- Upper part of a robot vacuum cleaner's slide-out water tank: 450 ml with its base, level visible.
- Datum: robot's axis on the floor, y forward.
- Bay: x = ±128.4, front wall y = −89, roof z = 66. A bulge in its middle, x = ±47, reaches back to y = −124.5, corners 19 mm. The robot's outline has radius 168.3.
- Base: joins at z = 26, watertight, with a tongue inside the wall.
- Latch: a cup 40 mm wide at the rear, reaching forward to y = −147.6, underside at z = 38; it is pushed down 4 mm against a spring. Its side flanges, 48.6 mm across and up to 2.6 mm thick, run upright at y = −155. The spring, 4.5 mm inside, stands at (0, −150.5).
- Pump: 32 × 14 × 14.6 mm, kept dry, underside z = 49, centre (−51, −140). Three 3 mm stubs point down at (−63, −143.5), (−63, −136.5) and (−56.5, −140), with 3 × 1.5 O-rings.
- Fill plug: 16 mm, at (78, −118).
- A 1.8 mm plate covers the pump and keeps the latch in.
- 60,000 a year.

Volume is scarce, so the walls are thin, 1.6 mm, and follow the bay with a 0.6 mm gap. Clear blue ABS shows the level and can be welded ultrasonically to the base. It is injection moulded, parted at the weld line, with 0.6 degrees of draft.

The top lies at 63.8 mm, which leaves room for the cover plate. Only a thin rear lip rises to 65.6, to hide the slit under the roof.

Latch and pump sit in pockets sunk from above, so both stay dry. The latch's pocket is 45 mm wide, with upright rails and a peg for the spring; its floor at 33.5 mm allows the 4 mm stroke. The tank's inside follows the pocket's side walls and the rails at 1.6 mm. A straight block round both would leave the side walls 4.2 mm thick before and behind the rails, 2.6 times the tank's own, and they would sink and hold voids. The pump's well is 36 × 15 mm. Glands of 5.4 mm squeeze the O-rings' 1.5 mm cord into 1.2 mm.

A chamfer inside the lower edge leads the base in and traps the weld's flash. A fill line at 51.5 mm guards against spilling, but leaves only about 350 ml below it. The line is the lower edge of a recess, 0.2 mm deep in the wall, which runs on up through the lip to 65.6 mm with the wall's draft. A closed groove would lie across the mould's draw, and the mould could not release it.

The model, in CadQuery:

```python
"""Tank body. With its base it holds 450 ml."""

import cadquery as cq
from math import atan2, cos, degrees, radians, sin, sqrt, tan


def polar(r, angle, centre=(0, 0)):
    return (centre[0] + r * cos(radians(angle)), centre[1] + r * sin(radians(angle)))


DRAFT, WALL, THIN = 0.6, 2.0, 1.6
LEAN = tan(radians(DRAFT))
THIN_R = THIN / 2
BODY_R = 168.3
BAY_X = 128.4
BAY_FRONT = -89
NOSE_X = 47
NOSE_REAR = -124.5
NOSE_CORNER = 19
TANK_GAP = 0.6
WELD_Z = 26
TANK_TOP = 63.8
TANK_RIM = 65.6
FLASH = 0.53
FULL_Z = 51.5
FULL_ANGLES = (-49, -43)
POCKET_W = 45
POCKET_LOW = 33.5
LATCH_BACK, POCKET_BACK, LATCH_SPRING_Y, RAIL_W = -156, -147, -150.5, 2.9
PUMP_WELL, PUMP_Z, PUMP_PORTS = (-68, -32, -147.5, -132.5), 49, [(-63, -143.5), (-63, -136.5), (-56.5, -140)]
FILLER = (78, -118)
FILLER_D = 16
STUB_D = 3
STUB_L = 8
SEAL_GAP = 1.2
SEAL_DEPTH = 2


def block(x0, x1, y0, y1, start, end):
    """A rectangle, extruded from one height to another; it narrows on the way by the draft."""
    return (
        cq.Workplane("XY", origin=((x0 + x1) / 2, (y0 + y1) / 2, start))
        .rect(x1 - x0, y1 - y0)
        .extrude(end - start, taper=DRAFT)
    )


def tank_plan(z, inset=0):
    """The outline of the tank at the height z: the bay with the bulge of the fan, within the round body."""
    gap = TANK_GAP + inset
    x, y, nose, rear = BAY_X - gap, BAY_FRONT - gap, NOSE_X + gap, NOSE_REAR - gap
    back, side_r, front_r, nose_r = BODY_R - inset, 5 - inset, 5 - gap, NOSE_CORNER + gap
    side_y = -sqrt((back - side_r) ** 2 - (x - side_r) ** 2)
    # centre, radius, first and last angle of each rounded corner
    right = [
        ((x - side_r, side_y), side_r, degrees(atan2(side_y, x - side_r)), 0),
        ((x - front_r, y - front_r), front_r, 0, 90),
        ((nose + front_r, y - front_r), front_r, 90, 180),
        ((nose - nose_r, rear + nose_r), nose_r, 0, -90),
    ]
    left = [((-c[0], c[1]), r, 180 - last, 180 - first) for c, r, first, last in reversed(right)]
    plan = cq.Workplane("XY", origin=(0, 0, z))
    for i, (centre, r, first, last) in enumerate(right + left):
        start = polar(r, first, centre)
        plan = plan.lineTo(*start) if i else plan.moveTo(*start)
        plan = plan.threePointArc(polar(r, (first + last) / 2, centre), polar(r, last, centre))
    centre, r, first, _ = right[0]
    return plan.threePointArc((0, -back), polar(r, first, centre)).close()


def tank(top, inset=0, draft=DRAFT):
    """The tank's outline as a solid from the weld up to the top; it narrows on the way by the draft."""
    low = tank_plan(WELD_Z, inset).val()
    high = tank_plan(top, inset + (top - WELD_Z) * tan(radians(draft))).val()
    return cq.Workplane(obj=cq.Solid.makeLoft([low, high], True))


def pump_well(top, bottom, r, grow=0):
    """The pump's well as a solid; r rounds the edges of its bottom."""
    x0, x1, y0, y1 = PUMP_WELL
    plan = cq.Sketch().rect(x1 - x0 + 2 * grow, y1 - y0 + 2 * grow).vertices().fillet(2 + grow)
    return (
        cq.Workplane("XY", origin=((x0 + x1) / 2, (y0 + y1) / 2, top))
        .placeSketch(plan)
        .extrude(bottom - top, taper=DRAFT)
        .faces("<Z")
        .edges()
        .fillet(r)
    )


r = BODY_R - (TANK_RIM - WELD_Z) * LEAN
body = tank(TANK_TOP)

dry = block(-POCKET_W / 2 - THIN, POCKET_W / 2 + THIN, -175, POCKET_BACK + WALL, TANK_TOP, POCKET_LOW - WALL)
dry = dry.faces("<Z").edges("<X or >X").fillet(4 + THIN)  # follows the rounded foot of the latch's pocket
dry = dry.faces(">Y").edges("not >Z").fillet(THIN)

cavity = tank(TANK_TOP - THIN, THIN).cut(dry).cut(pump_well(TANK_TOP, PUMP_Z - THIN, THIN, grow=THIN))
# the edges of the ceiling, and those where the latch's pocket meets the back wall
pocket_edges = cavity.edges(cq.selectors.BoxSelector((-25, -168, 30), (25, -163, 62)))
cavity = cavity.faces(">Z").edges().add(pocket_edges).fillet(THIN_R)
body = body.cut(cavity)

# casings of the latch's rails, which alone stand out from the thin side walls of its pocket
x, y = POCKET_W / 2 + 2.4 + THIN, RAIL_W / 2 + THIN
body = body.union(block(-x, x, LATCH_BACK + 1 - y, LATCH_BACK + 1 + y, TANK_TOP - THIN_R, POCKET_LOW + 1 - THIN))

# the rim along the back
rim_x = BAY_X - 2.4
rim = (
    cq.Workplane("XY", origin=(0, 0, TANK_TOP))
    .circle(BODY_R - 0.45)
    .circle(BODY_R - 2)
    .extrude(TANK_RIM - TANK_TOP)
    .intersect(cq.Workplane("XY", origin=(0, -100, TANK_TOP - 1)).rect(2 * rim_x, 200).extrude(5))
)
body = body.union(rim)

# leads the base in, and traps the flash
body = body.cut(tank(WELD_Z + FLASH, THIN + 0.08 - FLASH, 45))

# the latch's pocket, with a rounded foot
foot_x, foot_z = POCKET_W / 2 - 0.3, POCKET_LOW + 4
foot = (
    cq.Workplane("XZ")
    .moveTo(-40, 90)
    .lineTo(-40, foot_z)
    .lineTo(-foot_x, foot_z)
    .threePointArc(polar(4, 225, (4 - foot_x, foot_z)), (4 - foot_x, POCKET_LOW))
    .lineTo(foot_x - 4, POCKET_LOW)
    .threePointArc(polar(4, -45, (foot_x - 4, foot_z)), (foot_x, foot_z))
    .lineTo(40, foot_z)
    .lineTo(40, 90)
    .close()
    .extrude(180)
)
body = body.cut(block(-POCKET_W / 2, POCKET_W / 2, -175, POCKET_BACK, TANK_RIM, POCKET_LOW).intersect(foot))

# the latch's rails
x, y = POCKET_W / 2 + 2.4, RAIL_W / 2
body = body.cut(block(-x, x, LATCH_BACK + 1 - y, LATCH_BACK + 1 + y, TANK_RIM, POCKET_LOW + 1))
body = body.union(cq.Workplane("XY", origin=(0, LATCH_SPRING_Y, POCKET_LOW)).circle(3.6 / 2).extrude(3))

# the pump's well, with a gland for the O-ring on each stub
body = body.cut(pump_well(TANK_TOP, PUMP_Z, 0.3))
gland_d = STUB_D + 2 * SEAL_GAP
for port in PUMP_PORTS:
    body = body.union(
        cq.Workplane("XY", origin=(*port, PUMP_Z)).circle((gland_d + 3) / 2).extrude(-SEAL_DEPTH - 1.4)
    )
for port in PUMP_PORTS:
    mouth = cq.Workplane("XY", origin=(*port, PUMP_Z))
    body = body.cut(mouth.circle(gland_d / 2).extrude(-SEAL_DEPTH))
    body = body.cut(mouth.circle((gland_d + 0.5) / 2).extrude(-0.3, taper=45))
    body = body.cut(mouth.circle((STUB_D + 0.3) / 2).extrude(-STUB_L))

body = body.cut(cq.Workplane("XY", origin=(*FILLER, TANK_TOP - THIN)).circle(FILLER_D / 2).extrude(THIN))

# the line to which it is filled: the lower edge of a recess that runs out at the top, so that the mould releases it
depth = TANK_RIM - FULL_Z
recess = (
    cq.Workplane("XY", origin=(0, 0, TANK_RIM))
    .polyline([(0, 0), *(polar(200, a) for a in FULL_ANGLES)])
    .close()
    .extrude(-depth, taper=DRAFT)
    .cut(cq.Workplane(obj=cq.Solid.makeCone(r - 0.2 + depth * LEAN, r - 0.2, depth, cq.Vector(0, 0, FULL_Z))))
)
body = body.cut(recess)

result = body
```
